A vise saddle turns on its base and carries a cradle rolling ±45°. Datum: centre of the base's top face, z up, x rearward.

- Base: top radius 87, bore 76 by 10 deep, two M12 clamp bolts at y=±69.
- Cradle, about an axis along x at z=91: journals r58 to x=±72; between them a dovetail r75, half-width 50 at r58, widening 14° a side.
- Curved gib before the front flank: r62 to 73, back at x=−59, inner back edge bevelled 2 mm at 45°, dimples at r67, ±10° and ±31° from straight down. M6 dog-point screws push there, 4.8 kN each, 8.5 kN if forced. The gib must not lift.
- Stop dowel 8 × 26 at y=0, z=25, tip at x=46.
- Index plates: 2 mm rivets 8 apart, at z=29.5 (front) and z=6 (rim, 280° round).

1,500 a year, in coolant.

The saddle must hold the cradle down as well as carry it, so two walls on a round foot carry concave tracks of 58.05 mm radius with an undercut between them. The rear wall has the matching 14° flank. The front wall stands clear of the gib by 1 mm and overhangs its bevel with a 45° lip, so the casting takes the lift and the screws only push.

That wall is 12 mm thick and works as a cantilever under four screws. Its root gets an 8 mm radius. At 8.5 kN a screw I estimate 175 MPa there, close enough to the strength of grey iron to need a test.

It is sand cast in grey iron, with 1.5° of draft on the side faces. The foot is 12 mm thick, with a spigot 75.95 mm in diameter and 8 mm long. The walls end at y=±55, which leaves the clamp nuts at ±69 open from above. The dowel's hole is 0.01 mm under size, for a press fit through the rear wall.

The model, in FreeCAD:

```python
"""Saddle."""

from math import cos, radians, sin, tan

import FreeCAD as App
import Part
from FreeCAD import Vector

axis_z = 124  # roll axis above the base's underside, so 91 above its top face
play = 0.05  # between machined faces that slide
draft = 1.5
blend_r = 3
clear_d = {5: 5.5, 6: 6.6, 10: 11, 12: 13.5}
base_r = 97
base_h = 33
foot_r = 87
pilot_d = 76
pilot_h = 8
bolt_r = 69
flank = 14
root_r, run_out = 3, 25  # journals and tracks are ground; no lathe tool or wheel here reaches the undercut flanks, so a ball mill finishes them
land_w = 4.5
roll_way = (58, 75, 50, 78, 60, 8, 73)  # a wide root backs the front wall against its four screws
lip_reach, lip_root = 3.5, 7  # the gib's wall overhangs it at 45 degrees and takes the lift
gib_gap = 1
roll_screw_r = 67
roll_screws = (-31, -10, 10, 31)
rise = axis_z - base_h
foot_h, wall_x, wall_y, wall_h, rail_x, rail_h = 12, 72, 55, 51, 44, 24
foot_index_angle, foot_index_r, foot_index_z = 280, 86.5, 6
stop_pin_d = 8
stop_pin_l = 26
stop_pin_r = 66
stop_hole_d = stop_pin_d - 0.01
rivet_d = 2
rivet_hole_l = 6
index_l = 13
index_rivets = 8
index_drop = 3.5

X, Y, Z = Vector(1, 0, 0), Vector(0, 1, 0), Vector(0, 0, 1)


def polar(r, angle):
    return Vector(r * cos(radians(angle)), r * sin(radians(angle)), 0)


def flank_at(way, r):
    """Half width of a dovetail at radius r."""
    return way[2] + (r - way[0]) * tan(radians(flank))


def hook(way):
    """The fixed flank of a dovetail seat: both ends of the lip's chamfer, the flank's foot, the relief's centre."""
    journal, tip, root = way[:3]
    lip = root_r + 1
    foot = Vector(flank_at(way, tip + 0.3) + play, tip + 0.3, 0)
    return (
        Vector(root + land_w + 0.5, journal + play, 0),
        Vector(flank_at(way, journal + lip) + play, journal + lip, 0),
        foot,
        foot + polar(root_r, 180 - flank),
    )


def gib_lip(way):
    """Tip and root of the slope that overhangs the gib."""
    root = Vector(-way[4], way[0] + lip_root, 0)
    return root + Vector(lip_reach, -lip_reach, 0), root


def corner_round(before, corner, after, r):
    """Start, middle and end of the arc that rounds a corner."""
    a = (before - corner).normalize()
    b = (after - corner).normalize()
    half = a.getAngle(b) / 2
    bisector = (a + b).normalize()
    return (
        corner + a * (r / tan(half)),
        corner + bisector * (r / sin(half) - r),
        corner + b * (r / tan(half)),
    )


def female_section(way, half_l):
    """Half section of a dovetail's seat: the fixed flank at +x, the gib's lane and lip at -x."""
    seat, floor, wall = way[0] + play, way[3], way[4]
    lip_start, lip_end, foot, centre = hook(way)
    tip, root = gib_lip(way)
    ramp = centre + polar(root_r, 90 + run_out)
    ramp_end = Vector(ramp.x - (ramp.y - floor) / tan(radians(run_out)), floor, 0)
    corner = Vector(-wall, floor, 0)
    floor_round = corner_round(ramp_end, corner, root, way[5])
    root_round = corner_round(corner, root, tip, root_r)
    outline = Part.Wire([
        Part.makePolygon([ramp, ramp_end, floor_round[0]]),
        Part.Arc(*floor_round).toShape(),
        Part.makePolygon([floor_round[2], root_round[0]]),
        Part.Arc(*root_round).toShape(),
        Part.makePolygon([
            root_round[2], tip, Vector(tip.x, seat, 0),
            Vector(-half_l, seat, 0), Vector(-half_l, 0, 0), Vector(half_l, 0, 0), Vector(half_l, seat, 0),
            lip_start, lip_end, foot,
        ]),
        Part.Arc(foot, centre + Vector(0, root_r, 0), ramp).toShape(),
    ])
    return Part.Face(outline)


def edge_at(shape, point):
    """The edge whose middle is nearest to a point."""
    return min(shape.Edges, key=lambda edge: edge.CenterOfMass.distanceToPoint(point))


def prism(profile):
    """An x-z profile extruded along y, across the whole base."""
    points = [Vector(x, base_r, z) for x, z in profile]
    return Part.Face(Part.makePolygon(points + points[:1])).extrude(Vector(0, -2 * base_r, 0))


foot_index = (
    polar(foot_index_r, foot_index_angle) + Vector(0, 0, foot_index_z),
    polar(1, foot_index_angle + 90),
    polar(1, foot_index_angle),
)  # origin, direction of the rivet row, outward normal
wall_index = (Vector(-wall_x, 0, rise - roll_way[0] - index_drop), Vector(0, -1, 0), Vector(-1, 0, 0))
index_holes = [side * index_rivets / 2 for side in (-1, 1)]
roll_pockets = [polar(roll_screw_r, a - 90) for a in roll_screws]


def saddle_shoulders(half, lean):
    """What lies beside the walls, above the foot."""
    shoulder = prism([
        (half, foot_h), (base_r, foot_h), (base_r, rise), (half - (rise - foot_h) * tan(radians(lean)), rise),
    ])
    shoulder = shoulder.makeFillet(blend_r, [edge_at(shoulder, Vector(half, 0, foot_h))])
    return shoulder.fuse(shoulder.mirror(Vector(0, 0, 0), X))


def saddle_window():
    bottom_x = rail_x - wall_h * tan(radians(draft))
    window = prism([(-bottom_x, rail_h), (bottom_x, rail_h), (rail_x, rail_h + wall_h), (-rail_x, rail_h + wall_h)])
    return window.makeFillet(blend_r, [edge_at(window, Vector(x, 0, rail_h)) for x in (-bottom_x, bottom_x)])


def saddle_casting():
    """Foot and walls."""
    lean = tan(radians(draft))
    return (
        Part.makeCone(foot_r, foot_r - wall_h * lean, wall_h)
        .cut(saddle_shoulders(wall_x, 0))
        .cut(saddle_shoulders(wall_y, draft).rotated(Vector(0, 0, 0), Z, 90))
        .cut(saddle_window())
    )


roll_seat = female_section(roll_way, base_r).revolve(Vector(0, 0, 0), X, 360).translated(Vector(0, 0, rise))
pilot = Part.makeCylinder((pilot_d - play) / 2, pilot_h, Vector(0, 0, -pilot_h))
pilot = pilot.makeChamfer(0.5, [edge_at(pilot, Vector(0, 0, -pilot_h))])
bolt_holes = [Part.makeCylinder(clear_d[12] / 2, wall_h, Vector(0, y, 0)) for y in (-bolt_r, bolt_r)]
screw_holes = [
    Part.makeCylinder(3, wall_x, Vector(gib_gap - roll_way[4], p.x, rise + p.y), Vector(-1, 0, 0))
    for p in roll_pockets
]
stop_hole = Part.makeCylinder(stop_hole_d / 2, stop_pin_l, Vector(wall_x, 0, rise - stop_pin_r), Vector(-1, 0, 0))
index_flat = Part.makeBox(
    2, 2 * index_l, 2 * foot_h, Vector(foot_index_r, -index_l, foot_index_z - foot_h)
).rotated(Vector(0, 0, 0), Z, foot_index_angle)

saddle = saddle_casting().cut(roll_seat).fuse(pilot)
for tool in bolt_holes + screw_holes + [stop_hole, index_flat]:
    saddle = saddle.cut(tool)
for origin, along, normal in (foot_index, wall_index):
    for offset in index_holes:
        saddle = saddle.cut(Part.makeCylinder(rivet_d / 2, rivet_hole_l, origin + along * offset, normal * -1))

result = saddle.removeSplitter()
Part.show(result)
```
